Each end of a 1,230 kg laden vehicle rests on a rocking beam through two level pins. This part holds the inner end of one pin. 400 are needed a year.

Datum: the pin's axis, 110 mm above the floor.

- It is fixed to an upright frame plate whose face lies 30 mm inboard of the axis and ends 17 mm above it.
- The pin is 12 mm in diameter and ends flush with the lug's inner face. A 24 mm washer under an M8 screw must keep it in.
- Worst loads: 2.4 kN upward from the pin, and 850 N along the pin from the beam's side face.
- The beam fills the space from 15 mm outboard of the axis, and rocks 3.3° each way.
- The bore must line up with a second support across the beam's knuckle, in a welded frame.

A flat bracket welded edge-on to the frame plate carries this load in its own plane. I cut it by laser from 10 mm S355.

It is 55 mm high at the weld and tapers below to the nose. Upward load gives 2,400 N × 30 mm / 5,040 mm³ = 14 MPa. The side thrust bends it the weak way: 850 × 30 / 917 = 28 MPa. The pin presses on its bore with 20 MPa.

The nose ends 11 mm beyond the axis, 4 mm short of the beam, and leaves 5 mm of steel beyond the bore.

Welding moves the lug, so the laser leaves the bore at 10 mm. It is bored out and reamed to the modelled 12 H7 afterwards, in line with the far support; a drill would follow the shifted hole. The M8 thread sits 9 mm inboard and 11.5 mm below the axis. From there the washer laps 3.4 mm over the pin's end.

The model, in build123d:

```python
"""Pivot lug. x runs outboard from the vehicle's middle and z up from the floor, so the pin's axis lies at x = 440, z = 110. y = 0 is the middle of the lug's thickness."""

from build123d import *

BASE_X = 410
SHELF_TOP = 127
PIVOT_X = 440
PIVOT_Z = 110
BEAM_T = 20
BEAM_Z = PIVOT_Z - BEAM_T / 2
PIN_D = 12
PIVOT_LUG_T = 10
PIVOT_NOSE = 11
PIVOT_LUG_FOOT = 72
KEEPER_AT = (PIVOT_X - 9, PIVOT_Z - 11.5)  # this screw's washer laps over the pin's end
CUT = Mode.SUBTRACT


def holes(d, points):
    with Locations(*points):
        Circle(d / 2, mode=CUT)


PIVOT_OUTLINE = [(BASE_X, PIVOT_LUG_FOOT), (PIVOT_X + PIVOT_NOSE, BEAM_Z), (PIVOT_X + PIVOT_NOSE, SHELF_TOP), (BASE_X, SHELF_TOP)]

with BuildPart() as lug:
    with BuildSketch(Plane.XZ):
        Polygon(*PIVOT_OUTLINE, align=None)
        holes(PIN_D, [(PIVOT_X, PIVOT_Z)])  # H7
        holes(8, [KEEPER_AT])
    extrude(amount=PIVOT_LUG_T / 2, both=True)

result = lug.part
```
